A sterile drape hangs over the bridge of a biopsy robot, and its edge needs holding at one place. The clip sits on the outside of a rounded corner of the bridge, convex with a radius of 54 mm. An M4 threaded hole is there, pointing straight out of the curve, and a button-head screw with a 7.6 mm head goes in. The hole's centre is 7.5 mm from the bridge's front edge, which the clip must not pass. Staff push the thin film in with gloved fingers and pull it out after the procedure, so nothing may tear film or glove. The load is only the drape's own weight. Disinfectant is used on it. 20 a year are needed.

A flat strip is enough, because the bridge's curve does the work. Laid lengthwise round the 54 mm radius, a strip 30 mm long touches only at its middle. Its ends stand off by 54 - √(54² - 15²) = 2.1 mm, which makes an open mouth on each side for the film.

I laser-cut it from 2 mm stainless 304, which withstands disinfectant and needs no bending. The width of 12 mm keeps it 1.5 mm inside the bridge's front edge and leaves metal all round the screw head. Corners are rounded to 3 mm so that they don't catch film or gloves. The laser leaves the edges along both faces sharp just where film and fingers go in, and left square they can tear both. So I have them deburred and rounded to 0.5 mm after cutting, all round the outline and on both faces, which is quickly done by hand for 20 a year. It also widens the mouth at its lip to 2.1 + 0.5 = 2.6 mm. One 4.5 mm hole in the centre takes the M4 screw.

The model, in CadQuery:

```python
"""Drape clip."""

import cadquery as cq

CLIP_L = 30
CLIP_W = 12
CLIP_T = 2
CLIP_EDGE_R = 0.5  # the laser's sharp edges would tear film and gloves
CLEAR = {1.6: 1.8, 2: 2.4, 2.5: 2.9, 3: 3.4, 4: 4.5, 5: 5.5, 6: 6.6, 8: 9}


def make_drape_clip():
    return (
        cq.Workplane("XY")
        .box(CLIP_L, CLIP_W, CLIP_T, centered=(True, True, False))
        .edges("|Z")
        .fillet(3)
        .faces("<Z or >Z")
        .edges()
        .fillet(CLIP_EDGE_R)  # round the outline, on both faces
        .faces(">Z")
        .workplane(origin=(0, 0, CLIP_T))
        .hole(CLEAR[4])
    )


result = make_drape_clip()
```
